Three drawers lie side by side under a desk's top. Two of these pieces part them, guide their sides and hold the top up, so 240 are needed a year.

Distances are from the desk's front face and from the rails that the piece stands on:

- The top's underside is at 123 mm.
- The back board's front face is at 898 mm. It can take a groove 10 mm deep.
- The side frame of a pedestal stands below, 22 mm thick.
- 4 mm screws come up through the rails at 40 and 880 mm, and reach 13 mm into the piece.
- On both faces, strips that keep the drawers level are attached from 22.5 to 897.5 mm, with tongues 6 mm thick and 5.5 mm long centred at 113 mm.
- The drawers' fronts are 20 mm thick and close flush; no joint may show beside them.
- Someone sitting on the top may put 1,000 N on a 100 mm length.

The divider is a wall in compression and a guide for two drawers, so it wants to be straight, continuous and in line with the frame below. I make it of pine, 22 mm thick like that frame, 123 mm high, with the grain running front to back as the drawers slide.

Each face has a groove 6.2 mm wide and 6 mm deep for the strips. Between the two grooves 10 mm is left. That is the weakest section: 1,000 / (100 x 10) = 1 MPa across the grain, which pine stands. The grooves stop 19 mm behind the front end, so a closed drawer front hides them.

The body ends at the back board, and a tongue 6 mm thick and 9.5 mm long goes on into it. Two 2.8 mm pilot holes in the lower edge, 14 mm deep, take the screws in mid-thickness. The piece is sawn from planed stock, then routed and drilled.

The model, in OpenSCAD:

```openscad
/*
Divider, lying on its side.

X runs backwards from the middle of the desk's depth, 460 mm behind its front face; Y runs up from the rails, Z through the thickness.
*/

$fn = 96;

DEPTH = 920;
STOCK = 22; // thickness of the planed frame timber; all pine is dried to 9 % moisture
TOP_H = 123;
PLY = 6; // panels, and the tongues that share their grooves
// across a glued joint; beyond a tenon, a tongue or a panel's edge
PLAY = 0.2;
FLOAT = 0.5;
GROOVE_W = PLY + PLAY;
GROOVE_D = 10;
SHALLOW_D = 6; // grooves for kickers, dust boards and pedestal bottoms
TONGUE_L = GROOVE_D - FLOAT;
DIVIDER_SCREW_Y = 40;
KICKER_T = 20;
LONG_LENGTH = 35;
LONG_PILOT = 2.8;
TIP_ROOM = 1;
SHOULDER = (STOCK - PLY) / 2;
KICKER_L = DEPTH - 2 * (STOCK + FLOAT); // from just behind the drawer front to the back board
DIVIDER_L = DEPTH - STOCK;
DIVIDER_SCREW_X = DEPTH / 2 - DIVIDER_SCREW_Y;
BOTH = [-1, 1];
KICKER_GROOVE_L = KICKER_L + GROOVE_W;
EPS = 0.01;

module slot(length, width) {
    hull()
        for (s = BOTH)
            translate([s * (length - width) / 2, 0])
                circle(d = width);
}

// runs the whole depth, guides two drawers and bears the top
module divider() {
    difference() {
        union() {
            translate([-DEPTH / 2, 0, 0])
                cube([DIVIDER_L, TOP_H, STOCK]);
            // tongue
            translate([DEPTH / 2 - STOCK - EPS, 0, SHOULDER])
                cube([TONGUE_L + EPS, TOP_H, PLY]);
        }

        // grooves
        for (z = [-EPS, STOCK - SHALLOW_D])
            translate([0, TOP_H - KICKER_T / 2, z])
                linear_extrude(SHALLOW_D + EPS)
                    slot(KICKER_GROOVE_L, GROOVE_W);

        // pilot holes
        for (s = BOTH)
            translate([s * DIVIDER_SCREW_X, -EPS, STOCK / 2])
                rotate([-90, 0, 0])
                    cylinder(d = LONG_PILOT, h = LONG_LENGTH - STOCK + TIP_ROOM + EPS);
    }
}

divider();
```
